On the front of a router's carriage, a belt pulley turns on top of the vertical screw, and this part keeps fingers and chips away from it. The screw's axis is 15 mm in front of the carriage face; measured up from the top of its bearing housing, a bearing cap, 22 mm wide and reaching 28.5 mm out from the carriage face, ends at 4 mm, a lock nut 18 mm across its corners fills 4.5 to 11 mm, the pulley fills 11 to 29 mm, and the belt round it reaches 15.2 mm from the axis and leaves to the rear through the carriage. M3 threads wait in the carriage's face 31.5 mm either side of the axis, at heights of 9 and 32.5 mm; there is no load but a knock, and 120 are needed a year.

A hood, open behind, covers the pulley from the front, the sides, above and below. At 120 a year a mould is not worth its price, and sintered PA12 gives the whole shape in one piece without supports. The open back lets the powder out.

The hood is 53 mm wide, 43 mm deep and 31 mm high, with 3 mm walls, 2.8 mm at the bevels, against knocks. Inside, the belt has 8.3 mm at the sides and 9.8 mm in front, and the pulley 4 mm above. The lower edge stands 1 mm over the bearing cap, so little of the shaft shows. The front corners are bevelled by 13.5 mm, since the round pulley does not need them.

Without a floor the hood would not keep fingers out from below: it would be open 12.5 mm either side of the cap and 11.5 mm in front of it, and the pulley turns only 6 mm above the edge. So it has a 3 mm floor, flush with the lower edge, with a slot 20 mm wide that runs 25 mm in from the back and passes the lock nut with 1 mm to spare at the sides and in front. The floor stays 3 mm below the pulley, and the cap, 1 mm under the slot, keeps fingers out of it.

Feet 6 mm thick widen the back to 71 mm and carry four 3.4 mm holes. The screws go in from the front, where a driver reaches them.

The part in CadQuery (millimetres):

```python
"""Z pulley cover. y = 0 lies on the carriage plate, z = 0 is the underside of the floor."""

import cadquery as cq

BOTH = (1, -1)
CLEAR = {2: 2.4, 2.5: 2.9, 3: 3.4, 4: 4.5, 5: 5.5, 6: 6.6, 8: 9}
CARRIAGE_Z = (295, 546)
TOP_T = 7
TOP_Z = CARRIAGE_Z[1] + TOP_T
TOP_MID = CARRIAGE_Z[1] + TOP_T / 2
Z_HOOD_BOTTOM, Z_HOOD_W, Z_HOOD_D, Z_HOOD_FEET, Z_HOOD_FOOT, Z_HOOD_SCREW = 522, 53, 43, 71, 6, (31.5, 526)


def mirrored(points):
    return [(s * a, b) for s in BOTH for a, b in points]


def block(width, depth, height, z=0):
    """A block that reaches forward from the carriage plate."""
    return cq.Workplane("XY", origin=(0, -depth, z)).box(width, depth, height, centered=(True, False, False))


Z_HOOD_SCREWS = mirrored([Z_HOOD_SCREW, (Z_HOOD_SCREW[0], TOP_MID)])

high, bevel, wall, slot = TOP_Z - Z_HOOD_BOTTOM, 13.5, 3, (20, 25)

outside = (
    block(Z_HOOD_W, Z_HOOD_D, high)
    .edges("|Z and <Y").chamfer(bevel)
    .union(block(Z_HOOD_FEET, Z_HOOD_FOOT, high))
)
inside = (
    block(Z_HOOD_W - 2 * wall, Z_HOOD_D - wall, high - 2 * wall, z=wall)
    .edges("|Z and <Y").chamfer(bevel - 2)
)
screw_holes = (
    cq.Workplane("XZ")
    .pushPoints([(x, z - Z_HOOD_BOTTOM) for x, z in Z_HOOD_SCREWS])
    .circle(CLEAR[3] / 2)
    .extrude(Z_HOOD_FOOT)
)

result = (
    outside
    .cut(inside)
    # The floor's slot passes the lock nut as the hood goes on from the front
    .cut(block(*slot, wall))
    .cut(screw_holes)
)
```
